Under the flat frame of a small quadcopter, a pouch cell of 17 x 6.2 x 60 mm and 12.5 g lies fore and aft; it must slide by hand to the balance point, go in from astern, and stay put in a 50 g crash, which is 6.1 N. From the centre of the frame's underside, M2 screws can pass up into it 18.0 mm to the left and right, and the ground is 10 mm below, where the craft lands on this piece. It also holds the battery lead's flat tail, 1.8 mm wide and 3.8 mm high, centred 5.2 mm forward, 18.2 mm left and 6.75 mm down, running forward and outward at 26° to the craft's axis; 8,000 a year are needed.

A soft band can grip the cell with no strap or latch and also takes the landings, so this is moulded TPU. The bay is 17.6 x 7.2 and 18 long, open at both ends, with a floor of 1.0 and walls just over that. Two ribs under the roof stand 0.45 into the cell's room and stretch the band. The grip is an estimated 8.5 N against the 6.1 N needed, but a thin cell in a wide moulding gets less, so both extremes need testing. The ribs ramp up over 4 mm at the rear, where the cell enters.

The roof is 1.8 thick and spreads into an ear at each side screw. Under the left ear two cheeks clasp the lead's tail. Their barbs close the 1.8 gap to 1.1, so the tail snaps in from below.

The mould parts on the flat face against the frame, the band's outside has 1° of draft, and one slide forms the straight bay. The soft barbs strip off the tool.

The part in FreeCAD (millimetres):

```python
"""Battery holder. The origin is on the ground, 10 mm below the centre of the frame's underside; z points up, the nose is toward -y and left is +x."""

import math
import FreeCAD as App
import Part
from FreeCAD import Vector

M2_CLEAR = 2.2
PLATE_Z = 10.0
STACK = 25.5  # whoop board pattern, M2 on a square of 25.5
STACK_R = STACK / math.sqrt(2)
POSTS = [(0, -STACK_R), (0, STACK_R), (-STACK_R, 0), (STACK_R, 0)]
DRAFT = 1.0
BAY_W, BAY_H, HOLDER_L, HOLDER_WALL, HOLDER_TOP_T = 17.6, 7.2, 18.0, 1.0, 1.8  # for a pouch cell 17 wide
HOLDER_EAR = [(13.5, -4.3, 4.5), (STACK_R, 0, 3.0), (13.5, 4.3, 4.5)]
BAY_Z = PLATE_Z - HOLDER_TOP_T - BAY_H
RIB_X, RIB_W, RIB_SQUEEZE, RIB_RAMP = 4.5, (2.0, 1.0), 0.45, 4.0  # two ribs under the roof grip the cell; it enters under their ramps
CELL_SIZE = (17.0, 60.0, 6.2)
PH_AT = (23.4, -15.9)
PH_TURN = 26
PH_SIZE = (4.6, 7.0, 6.0)
SLEEVE_T = 0.25
SLEEVE_TAIL = (1.8, 3.8)
CLASP_AT, CLASP_L, CLASP_WALL, CLASP_BARB = 11.9, 3.6, (1.0, 1.9), 0.35  # under the holder's left ear, it holds the sleeve's tail


def belt(circles):
    """The face inside a band laid anticlockwise round circles (x, y, r); it passes inside those with a negative r."""
    runs = []
    for (x0, y0, r0), (x1, y1, r1) in zip(circles, [*circles[1:], circles[0]]):
        way = math.atan2(y1 - y0, x1 - x0) - math.asin((r1 - r0) / math.hypot(x1 - x0, y1 - y0))
        out = Vector(math.sin(way), -math.cos(way), 0)
        centre = Vector(x1, y1, 0)
        runs.append((Vector(x0, y0, 0) + out * r0, centre + out * r1, out, centre, r1))
    edges = []
    for (start, end, out, centre, r), (after, _, out_after, _, _) in zip(runs, [*runs[1:], runs[0]]):
        middle = centre + (out + out_after).normalize() * r
        edges += [Part.LineSegment(start, end).toShape(), Part.Arc(end, middle, after).toShape()]
    return Part.Face(Part.Wire(edges))


def slope(angle, length):
    return length * math.tan(math.radians(angle))


def polygon(points):
    """The closed wire through points."""
    return Part.makePolygon([*points, points[0]])


def rectangle(width, length, z):
    """A level rectangular wire centred on the z axis."""
    x, y = width / 2, length / 2
    return polygon([Vector(-x, -y, z), Vector(x, -y, z), Vector(x, y, z), Vector(-x, y, z)])


def holder_bay():
    """The room for the cell, open at both ends."""
    roof, low, end = BAY_Z + BAY_H, BAY_Z + CELL_SIZE[2] - RIB_SQUEEZE, HOLDER_L / 2
    top, bottom = RIB_W[0] / 2, RIB_W[1] / 2
    section = [(-top, roof), (-bottom, low), (bottom, low), (top, roof)]
    rib = Part.Face(polygon([Vector(x, -HOLDER_L, z) for x, z in section])).extrude(Vector(0, 2 * HOLDER_L, 0))
    ramp = [(end - RIB_RAMP, low), (HOLDER_L, low), (HOLDER_L, roof), (end, roof)]
    rib = rib.cut(Part.Face(polygon([Vector(-RIB_W[0], y, z) for y, z in ramp])).extrude(Vector(2 * RIB_W[0], 0, 0)))

    bay = Part.makeBox(BAY_W, 2 * HOLDER_L, BAY_H, Vector(-BAY_W / 2, -end, BAY_Z))
    bay = bay.makeFillet(0.5, [e for e in bay.Edges if e.BoundBox.YLength > HOLDER_L])
    return bay.cut([rib.translated(Vector(x, 0, 0)) for x in (RIB_X, -RIB_X)])


def holder_blank():
    """The holder without its bay."""
    half, tail_top = SLEEVE_TAIL[0] / 2, SLEEVE_T + (PH_SIZE[2] + SLEEVE_TAIL[1]) / 2
    low = tail_top - SLEEVE_TAIL[1]
    draft = 2 * slope(DRAFT, PLATE_Z)
    cheek = [(half, tail_top + 0.1), (half, low + 0.45), (half - CLASP_BARB, low), (half, low - 0.9), (half + CLASP_WALL[0], low - 0.9), (half + CLASP_WALL[1], PLATE_Z)]
    # two barbed cheeks for the battery lead
    outline = cheek + [(-x, z) for x, z in cheek[::-1]]
    clasp = Part.Face(polygon([Vector(x, -CLASP_L, z) for x, z in outline])).extrude(Vector(0, 2 * CLASP_L, 0))
    clasp = clasp.common(Part.makeLoft([
        rectangle(HOLDER_L - draft, CLASP_L - draft, 0),
        rectangle(HOLDER_L, CLASP_L, PLATE_Z),
    ], True, True))

    plate = belt(HOLDER_EAR + [(-x, -y, r) for x, y, r in HOLDER_EAR])
    plate.translate(Vector(0, 0, PLATE_Z))
    holder = plate.extrude(Vector(0, 0, -HOLDER_TOP_T))
    width = BAY_W + 2 * HOLDER_WALL
    body = Part.makeLoft([
        rectangle(width, HOLDER_L - draft, 0),
        rectangle(width + draft, HOLDER_L, PLATE_Z),
    ], True, True)
    holder = holder.fuse(body).removeSplitter()
    holder = holder.cut([Part.makeCylinder(M2_CLEAR / 2, 2 * PLATE_Z, Vector(x, y, 0)) for x, y in POSTS[2:]])
    place = App.Placement(Vector(*PH_AT, 0), App.Rotation(Vector(0, 0, 1), PH_TURN)) * App.Placement(Vector(0, CLASP_AT, 0), App.Rotation())
    return holder.fuse(clasp.transformed(place.toMatrix())).removeSplitter()


blank, bay = holder_blank(), holder_bay()
result = blank.cut(bay).removeSplitter()
Part.show(result)
```
